An optical readhead of 12 g hangs inside a stage's carriage and must keep its ride height over a glass scale. Measure from the middle of the readhead's top face, with y along the travel and z up. The readhead is 13.5 mm wide and 35 mm long, and has M2.5 threads at x 0, y ±9. The carriage offers a floor at z 9.5 with M3 threads at x −11, y ±9. A window in that floor runs from x −7.75 to +8.5 and from y −31.5 to +20.5, and a wall stands at x −15.5. There is 9 mm of height above the floor. The fitter must be able to turn the readhead by about 2° either way to align it. Acceleration reaches 12 m/s². 200 a year.

Ride height depends on the step between two faces: the one on the carriage floor and the one on the readhead. I make both in one milled piece of 6061-T6, with a 4 mm flange on the floor and a block 12 mm wide that drops 9.5 mm through the window. Both seats face the same way and are milled in one set-up, so they come out parallel.

The forces are a fraction of a newton, so the flange can stand on one side of the window only, with both M3 screws in a row. Their holes are 3.8 mm. The 0.4 mm of play at 9 mm from the middle allows 2.5° of turn each way. The readhead's own screws go down through the block from above, with their heads sunk 2.7 mm, so it can be fixed to the bracket before both go in.

The part in CadQuery (millimetres):

```python
"""Readhead bracket.

The origin lies on the carriage floor, 9.5 mm above the middle of the readhead's top face.
BAY_Z, SCALE_Z and HEAD_Z are heights above the stage's mounting face.
"""

import cadquery as cq

BAY_Z = 40.5
SCALE_T = 1.5
SCALE_Z = 17.5
HEAD_H = 10
HEAD_SCREW_Y = 9
HEAD_Z = SCALE_Z + SCALE_T + 2  # ride height
HANGER_W, HANGER_L, HANGER_FLANGE, HANGER_T = 12, 28, 14.5, 4
HANGER_DROP = BAY_Z - HEAD_Z - HEAD_H
HANGER_SCREW_X, HANGER_SCREW_Y = -11, 9
BOTH = (-1, 1)

bracket = (
    cq.Workplane("XY", origin=(-HANGER_FLANGE, 0, 0))
    .box(HANGER_FLANGE + HANGER_W / 2, HANGER_L, HANGER_T, centered=(False, True, False))
    .union(cq.Workplane("XY").rect(HANGER_W, HANGER_L).extrude(-HANGER_DROP))
)

# bracket screws
bracket = (
    bracket.faces(">Z").workplane(origin=(0, 0, 0))
    .pushPoints([(HANGER_SCREW_X, s * HANGER_SCREW_Y) for s in BOTH])
    .hole(3.8)  # wide, to set the yaw
)

# readhead screws
bracket = (
    bracket.faces(">Z").workplane(origin=(0, 0, 0))
    .pushPoints([(0, s * HEAD_SCREW_Y) for s in BOTH])
    .cboreHole(2.9, 5, 2.7)
)

result = bracket
```
